The guard switch of a crimper sits inside its narrow head and must be adjustable against a cam. Design the piece that carries it. Positions are behind and above the jaw pivot.

- **Left side plate:** inner face 6 mm from the head's middle plane, top edge 40 mm up. M2 threads at (33, 31.8) and (33, 37).
- **Switch:** 5.8 mm thick, with its lever at half thickness. Two 2 mm holes, 6.5 mm apart, centred at (23.1, 34.2) on a line 12 degrees forward of upright. The lever must run within 0.2 mm of the middle plane.
- **Setting:** 1.5 mm each way, fore and aft.
- **Cam:** its hub is 6.6 mm across, at (8, 38). While its hinge pin is out, it must stay nearly in place at any setting.
- **Jaw:** its tail rises to 28 mm.
- **Access:** from the right, through an opening 14 to 38 mm behind.
- **Load:** under 1 N.
- **Number:** 1,500 a year.

With under 1 N to carry, position decides everything. A flat plate against the side plate is enough: S235, laser-cut, with two M1.6 threads for the switch, then zinc-plated.

Its thickness is 3 mm. Added to half the switch, that puts the lever 3 + 2.9 = 5.9 mm from the side plate, 0.1 mm off the middle plane. Hot-rolled 3 mm sheet can be 0.2 mm thin, which would put the lever 0.3 mm off, so the sheet must measure at least 2.9 mm.

Two slots, 2.4 mm wide and with 3 mm between their end centres, let the plate slide 1.5 mm each way on its M2 screws. Those screws and the switch's own all face the opening on the right.

The front end forms a cradle for the cam. Its floor lies 3.55 mm below the cam's axis, 0.25 mm under the hub, and a low lip keeps the cam from rolling out forward. The wall behind stands 1.75 mm clear, so even at the foremost setting 0.25 mm remains. While the pin is out, the hub can roll 1.75 mm either way at the middle setting, but 3.25 mm one way at an end setting. That is too far to count as nearly in place, so a thin rod through the pin's bore must bring the cam into line before the pin goes in.

The lower edge is at 28.8 mm, 0.8 mm above the jaw's tail.

The model, in build123d:

```python
"""Switch carrier. x points back and y up from the jaw pivot; z = 0 is the plate's own middle, 4.5 mm left of the head's middle plane."""

import math
from build123d import *

PLATE_TOP = 40
GUARD_PIVOT = (8, 38)
FINGER_REACH = 7.5
FINGER_DROP = 6
FINGER_TIP_R = 0.8
FINGER_HUB_R = 3.3
CARRIER_T, CARRIER_BOTTOM, CARRIER_ENDS, CARRIER_SHIFT = 3, 28.8, (1.5, 38), 1.5  # the guard switch's carrier, and its setting each way
CARRIER_SCREWS, CRADLE_PLAY, CRADLE_LIP = [(33, 31.8), (33, 37)], 0.25, 36.5
GUARD_SWITCH = dict(case=(12.8, 6.5, 5.8), below=1.5, pitch=6.5, hole=2, hinge=(-5.4, 5.3), reach=10.8, wide=3.2, slope=3.5, roller=None, tabs=(-5.08, 0, 5.08), tab=(0.5, 3.5, 1.2))
GUARD_LEVER_AT, GUARD_SWITCH_TURN = 10, 102  # where the cam meets the lever; the switch leans forward, clear of the jaw's tail
CLEAR = {2: 2.4, 3: 3.4, 4: 4.5, 5: 5.5, 6: 6.6}


def plus(a, b):
    return (a[0] + b[0], a[1] + b[1])


def minus(a, b):
    return (a[0] - b[0], a[1] - b[1])


def turned(point, angle):
    c, s = math.cos(math.radians(angle)), math.sin(math.radians(angle))
    return (point[0] * c - point[1] * s, point[0] * s + point[1] * c)


FINGER_TIP = turned((FINGER_REACH, 0), -FINGER_DROP)
GUARD_SWITCH_AT = minus(plus(GUARD_PIVOT, FINGER_TIP), turned(plus(GUARD_SWITCH["hinge"], turned((GUARD_LEVER_AT, FINGER_TIP_R + 0.15), GUARD_SWITCH["slope"])), GUARD_SWITCH_TURN))
GUARD_SWITCH_SCREWS = [plus(GUARD_SWITCH_AT, turned((side * GUARD_SWITCH["pitch"] / 2, 0), GUARD_SWITCH_TURN)) for side in (-1, 1)]


def outline(points):
    """A polygon of (x, y) or (x, y, corner radius)."""
    with BuildSketch() as shape:
        Polygon(*[p[:2] for p in points], align=None)
        for p in points:
            if len(p) > 2:
                fillet(shape.vertices().sort_by_distance((p[0], p[1], 0))[0], p[2])
    return shape.sketch


(fore, back), cradle = CARRIER_ENDS, FINGER_HUB_R + CRADLE_PLAY
wall, floor = GUARD_PIVOT[0] + CARRIER_SHIFT + cradle, GUARD_PIVOT[1] - cradle
lip = [(GUARD_PIVOT[0] - FINGER_HUB_R, floor, 2), (fore + 1.5, CRADLE_LIP, 0.5), (fore, CRADLE_LIP, 0.5)]
with BuildPart() as carrier:
    with BuildSketch():
        add(outline([(fore, CARRIER_BOTTOM, 1), (back, CARRIER_BOTTOM, 1), (back, PLATE_TOP, 1), (wall, PLATE_TOP, 1), (wall, floor, FINGER_HUB_R), *lip]))
        with Locations(*CARRIER_SCREWS):
            SlotCenterToCenter(2 * CARRIER_SHIFT, CLEAR[2], mode=Mode.SUBTRACT)
        with Locations(*GUARD_SWITCH_SCREWS):
            Circle(1.6 / 2, mode=Mode.SUBTRACT)
    extrude(amount=CARRIER_T / 2, both=True)

result = carrier.part
```
